Design the fitting that joins a robot's forearm tube to the elbow casting. Fitters must be able to unbolt the forearm with the tube in place, so every screw has to be reached from the side.

- Datum: the casting's flat face, 75 mm across.
- On it stands a pilot 57.92 mm across and 3 mm high, with a 48 mm cable bore.
- Twelve M4 threads lie on a 67 mm circle, 7 mm usable.
- The tube, 75 mm outside and 67 mm inside, begins 66 mm from the datum. A 2 mm pin on a 71 mm circle, midway between two threads, sets its angle and reaches 3 mm into this part.
- Nothing may stand outside 75 mm.
- Bending 385 N m, twist 120 N m, both at peak.
- Workshop air with coolant splash.
- Quantity: 400 a year.

Side access decides the shape. I turn the part from thick 6061-T6 tube and mill twelve slots, one for each screw.

The flange is 13 mm thick, so an M4 x 20 screw enters its thread by 7 mm. Each slot is 48 mm long. The screw with its head is 24 mm long; laid in the slot, it leaves about 23 mm behind it for the key. The slot floor lies at 29.7 mm radius, just under the 7 mm head, which reaches in to 30.

With a 54 mm bore, 2.7 mm of wall remains under the slots, and the ribs between them carry most of the bending. Wall and ribs have a section modulus of about 16 cm³, so 385 N m gives some 24 MPa.

A spigot 66.7 mm across and 30 mm long is bonded into the tube. At the bending peak its bond sees about 385 000 / (π × 33.35² × 30) = 3.7 MPa of shear. The pin hole lies between two slots, in full metal.

Coolant in the slots could creep past the screws and along the face into the cable bore. So face and pilot go together with flange sealant, which closes the screw holes too.

The model, in CadQuery:

```python
"""Forearm root."""

import math
import cadquery as cq

LEAD = 0.5  # lead-in chamfer
EPOXY = 0.3  # play of a bonded tube end
AIR = 0.5  # room over the end of the casting's pilot
DOWEL_ROOM = 0.8  # under a dowel's end
FORE_D = 75
FORE_WALL, FORE_LAP, FORE_BORE = 4, 30, 54
FORE_PILOT = (58, 3)
FORE_DOWEL = (2, 6)
ROOT_L = 66  # slotted end of the forearm
ROOT_FLANGE = 13
ROOT_SCREWS, ROOT_CLEAR, ROOT_PCD = 12, 4.5, 67  # M4 screws
SLOT_L, SLOT_W, SLOT_FLOOR, SLOT_CORNER = 48, 10.4, 29.7, 1.6
FORE_DOWEL_ANGLE = 180 / ROOT_SCREWS  # between two slots


def polar(r, angle):
    return r * math.cos(math.radians(angle)), r * math.sin(math.radians(angle))


def around(n, start=0):
    return [start + 360 * k / n for k in range(n)]


FORE_SPIGOT = FORE_D - 2 * FORE_WALL - EPOXY


def fore_dowel_hole(z, angle=FORE_DOWEL_ANGLE):
    """In the shoulder that the tube meets: its pin holds the tube's angle while the bond cures."""
    d, depth = FORE_DOWEL[0], FORE_DOWEL[1] / 2 + DOWEL_ROOM
    return (
        cq.Workplane("XZ")
        .polyline([(0, 0), (d / 2, 0), (d / 2, -depth), (0, -depth - 0.3 * d)])
        .close()
        .revolve(360, (0, 0), (0, 1))
        .translate((*polar((FORE_D - FORE_WALL) / 2, angle), z))
    )


def root_profile():
    r, bore, pilot, spigot = FORE_D / 2, FORE_BORE / 2, FORE_PILOT[0] / 2, FORE_SPIGOT / 2
    step, top = FORE_PILOT[1] + AIR, ROOT_L + FORE_LAP
    return [
        (bore, step), (pilot, step),
        (pilot, LEAD), (pilot + LEAD, 0),
        (r - LEAD, 0), (r, LEAD),
        (r, ROOT_L), (spigot, ROOT_L),
        (spigot, top - 1), (spigot - 1, top),
        (bore + 1, top), (bore, top - 1),
    ]


root = cq.Workplane("XZ").polyline(root_profile()).close().revolve(360, (0, 0), (0, 1))

slot = (
    cq.Workplane("YZ", origin=(SLOT_FLOOR, 0, ROOT_FLANGE))
    .moveTo(SLOT_CORNER - SLOT_W / 2, 0)
    .lineTo(SLOT_W / 2 - SLOT_CORNER, 0)
    .tangentArcPoint((SLOT_CORNER, SLOT_CORNER))
    .lineTo(SLOT_W / 2, SLOT_L - SLOT_W / 2)
    .threePointArc((0, SLOT_L), (-SLOT_W / 2, SLOT_L - SLOT_W / 2))
    .lineTo(-SLOT_W / 2, SLOT_CORNER)
    .tangentArcPoint((SLOT_CORNER, -SLOT_CORNER))
    .close()
    .extrude(FORE_D / 2 - SLOT_FLOOR + 1)
)
for a in around(ROOT_SCREWS):
    root = root.cut(slot.rotate((0, 0, 0), (0, 0, 1), a))

root_holes = (
    cq.Workplane("XY")
    .polarArray(ROOT_PCD / 2, 0, 360, ROOT_SCREWS)
    .circle(ROOT_CLEAR / 2)
    .extrude(ROOT_FLANGE)
)

result = root.cut(root_holes).cut(fore_dowel_hole(ROOT_L))
```
